The shoulder of a small robot arm has a strain wave gear above a crossed roller bearing. The housing holds both in line and passes their loads to the bracket below. Datum: the gear's axis, z = 0 at the underside of its fixed ring.

- Fixed ring: 60 across, 6.5 high, twelve M3 screws on a 54 circle. The motor housing above centres on the same ring, and needs at least 3 of its height.
- Flexing cup: 43 across, down to z = -21.4, running in grease.
- Bearing: outer ring 55 x 10, top face at z = -25. The screws must clamp it against the bracket.
- Bracket: recess 60 across and 2 deep, its floor under the bearing. Four M4 screws come up through the housing on a 67 circle at 45°, with a 3 mm dowel at 0°.
- 34 N m peak torque, 53 N m tipping. 25 a year.

Every seat is round and on one axis, so this is a turned part in 6061, with the bolt circles drilled afterwards on the mill.

At the top a recess 60 mm across and 3 deep takes the gear's ring. The other 3.5 mm stands out and centres the motor housing. Twelve M3 threads hold the ring; at 34 N m each carries 34/0.027/12 = 105 N. A 47 mm bore gives the cup 2 mm of room all round.

Below, the bearing's seat is 9.8 mm deep for a ring of 10. The ring therefore stands out by 0.2 mm and meets the recess's floor first, so the screws' force goes through it. A spigot, 2 mm long, centres the housing in the bracket.

The outside is 76 mm, which leaves metal on both sides of the M4 holes. The dowel takes the torque: 34/0.0335 = 1,015 N.

CAD program (CadQuery, mm):

```python
"""Gear housing 17."""

import cadquery as cq

# size 17
od = 76
spline = 60
pcd = 54
count = 12
room = 47
top = -25
bearing = (30, 55, 10)
spigot = 60
tie_pcd = 67

rim = 3
SPIGOT = 2
DOWEL = (3, 8)
SLIP = 0.02
DRAW = 0.2  # left open beside a clamped ring or hub, so that the screws' force goes through it
PITCH = {3: 0.5}
CLEAR = {4: 4.5}

foot = top - bearing[2]  # the crossed roller bearing's underside, which the bracket clamps
low = foot + DRAW
face = foot + SPIGOT + DRAW
seat_r = bearing[1] / 2
spigot_r = (spigot - SLIP) / 2

# The turned half section, with its chamfers
housing = (
    cq.Workplane("XZ")
    .polyline([
        (seat_r, low + 0.4),
        (seat_r + 0.4, low),
        (spigot_r - 0.4, low),
        (spigot_r, low + 0.4),
        (spigot_r, face),
        (od / 2 - 0.5, face),
        (od / 2, face + 0.5),
        (od / 2, rim - 0.5),
        (od / 2 - 0.5, rim),
        (spline / 2 + 0.4, rim),
        (spline / 2, rim - 0.4),
        (spline / 2, 0),
        (room / 2, 0),
        (room / 2, top),
        (seat_r, top),
    ])
    .close()
    .revolve(360, (0, 0, 0), (0, 1, 0))
)

# Tapped M3 holes for the spline, with the tap drill going deeper
spline_holes = cq.Workplane("XY").polarArray(pcd / 2, 180 / count, 360, count).circle(3 / 2).extrude(-8)
spline_drill = (
    cq.Workplane("XY")
    .polarArray(pcd / 2, 180 / count, 360, count)
    .circle((3 - PITCH[3]) / 2)
    .extrude(-(8 + 3 * PITCH[3]))
)
housing = housing.cut(spline_holes).cut(spline_drill)

# Clearance holes for the M4 ties
ties = (
    cq.Workplane("XY", origin=(0, 0, rim))
    .polarArray(tie_pcd / 2, 45, 360, 4)
    .circle(CLEAR[4] / 2)
    .extrude(face - rim)
)
housing = housing.cut(ties)

# Reamed hole that takes half a dowel, with play
dowel_d = DOWEL[0] + SLIP
dowel_depth = DOWEL[1] / 2 + 1
dowel_plane = cq.Workplane("XY", origin=(tie_pcd / 2, 0, face))
housing = (
    housing
    .cut(dowel_plane.circle(dowel_d / 2).extrude(dowel_depth))
    .cut(dowel_plane.circle(dowel_d / 2 - 0.04).extrude(dowel_depth + 1))  # the drill goes past the reamer
)

result = housing
```
